Two clear tunnels guard the jaws of our biscuit wrapper. Each hangs from its own hinged arm, and the operator lifts both by one handle, which is this part. It is also all that joins the arms. The safety switches watch only the left one, so the right must not rise alone.

The arms end in flat front faces, each with a bore 12.1 mm across and 30 mm deep, square to the face. The bores are 302 mm apart and at one height. Measured from those faces, the hinge axis is 312 mm behind, and a closed hood stands 36 mm out in front, between the arms. Fingers need about 50 mm between hood and handle.

The hinges hold by friction, 4 N m each. With the guard's weight and a hasty pull, allow 100 N at the middle of the handle. It is gripped many times a shift and wiped clean. 120 a year.

One bent rod serves as handle and as the tie between the arms. With no joint in it that could work loose, the right tunnel takes the left one, and its switches, along, as long as the rod's ends stay fast in both arms.

The rod is 12 mm 304, the size of the arms' bores, so its ends need no machining. They go 30 mm deep and can be held by set screws in the arms. These bear on a smooth rod, and if they worked loose the rod could be drawn out and the right tunnel would rise alone, with no switch opening. They must therefore be fitted with threadlocker. Bright rod, bent twice and polished, gives a smooth grip that wipes clean, and needs no tooling of its own for 120 a year.

The cross part lies 96 mm in front of the arms. Less half the rod and the hood's 36 mm, that leaves 54 mm for fingers. Pulled at its middle, the cross part sees at most 100 N × 302 mm / 4 / 170 mm³ = 44 MPa. The corners are bent to an 18 mm radius on the rod's centre line, so there is no sharp corner at the hand.

The model, in CadQuery:

```python
"""Guard rail."""

import cadquery as cq

GUARD_XS = (46, 348)

GUARD_RAIL_D, GUARD_RAIL_R, GUARD_RAIL = 12, 18, [(0, 30, 0), (0, -96, 0), (GUARD_XS[1] - GUARD_XS[0], -96, 0), (GUARD_XS[1] - GUARD_XS[0], 30, 0)]

start, corner_1, corner_2, end = [(x, y) for x, y, z in GUARD_RAIL]

path = (
    cq.Workplane("XY")
    .moveTo(*start)
    .lineTo(corner_1[0], corner_1[1] + GUARD_RAIL_R)
    .tangentArcPoint((GUARD_RAIL_R, -GUARD_RAIL_R), relative=True)
    .lineTo(corner_2[0] - GUARD_RAIL_R, corner_2[1])
    .tangentArcPoint((GUARD_RAIL_R, GUARD_RAIL_R), relative=True)
    .lineTo(*end)
    .wire()
)

result = cq.Workplane("XZ", origin=GUARD_RAIL[0]).circle(GUARD_RAIL_D / 2).sweep(path)
```
